This axle carries a belt idler on a slotted engine bracket and is also the piece by which the wheel is drawn along the slot. Measured from the plate's rear face, the plate is 4 to 5 mm thick with a slot 10.5 mm wide; in front of it come 24.2 mm of stacked parts with 10.5 mm bores, a split washer 2.5 mm thick when flat and 5 mm when free, and an M10 x 1.25 nut 8 mm high. An M8 x 1.25 bolt pulls on the axle along the slot, 9.5 mm behind that face, where 20 mm of depth is free. The nut clamps with 20 kN at 40 N m, the bolt is tightened to 6 N m, and the axle must not turn with either. In the box the plate is absent, and the rearmost stacked part offers a pocket 14.5 mm across and 4.5 mm deep. Road salt reaches it; 50,000 a year.

At 20 kN the M10 thread sees 20,000 / 61.2 = 330 MPa, so the axle is cold headed from 23MnB4, hardened to class 8.8 and zinc plated. The thread is rolled.

The head is 20 mm round, trimmed to 14 mm across two flats. The flats give the drill a square start and leave 13.5 mm of full M8 thread. Beside the slot the head bears on about 108 mm², at 185 MPa. It is 17 mm deep, which leaves 3.5 mm of steel behind the cross hole.

Under it, a square neck of 10.1 mm rides in the slot and turns less than 3° before it jams. With its taper it is 4.2 mm high, so it fits the pocket when there is no plate.

The shank is 42.5 mm long: 5 mm of plate, 24.2 mm of stack, the free washer and the nut need 42.2 mm.

CAD program (CadQuery, mm):

```python
"""Axle. The head bears on z = 0; the adjusting bolt runs along x."""

import cadquery as cq

LEAD_IN = 0.5
AXLE_D = 10
AXLE_L, TIP_CHAMFER = 42.5, 0.8
HEAD_D, HEAD_FLATS, HEAD_H, HEAD_EDGE = 20, 14, 17, 1
CROSS_DEPTH = 9.5  # keeps the bolt's flange and a socket clear of the bracket
NECK_D, NECK_FLATS, NECK_H, NECK_TAPER = 13.5, 10.1, 3, 1.2  # guides in the bracket's 10.5 slot
BOLT_D = 8

head = (
    cq.Workplane("XY")
    .circle(HEAD_D / 2)
    .extrude(-HEAD_H)
    .faces("<Z")
    .edges()
    .chamfer(HEAD_EDGE)
    .intersect(cq.Workplane("XY").box(HEAD_FLATS, 2 * HEAD_D, 3 * HEAD_H))
)

neck = (
    cq.Workplane("XZ")
    .polyline(
        [
            (0, 0),
            (NECK_D / 2, 0),
            (NECK_D / 2, NECK_H),
            (AXLE_D / 2, NECK_H + NECK_TAPER),
            (0, NECK_H + NECK_TAPER),
        ]
    )
    .close()
    .revolve(360, (0, 0, 0), (0, 1, 0))
    .intersect(cq.Workplane("XY").box(NECK_FLATS, NECK_FLATS, AXLE_L))
)

shaft = (
    cq.Workplane("XY")
    .circle(AXLE_D / 2)
    .extrude(AXLE_L)
    .faces(">Z")
    .edges()
    .chamfer(TIP_CHAMFER)
)

axle = head.union(neck).union(shaft)

result = axle.copyWorkplane(
    cq.Workplane("YZ", origin=(HEAD_FLATS / 2, 0, -CROSS_DEPTH))
).cskHole(BOLT_D, BOLT_D + 2 * LEAD_IN, 90)
```
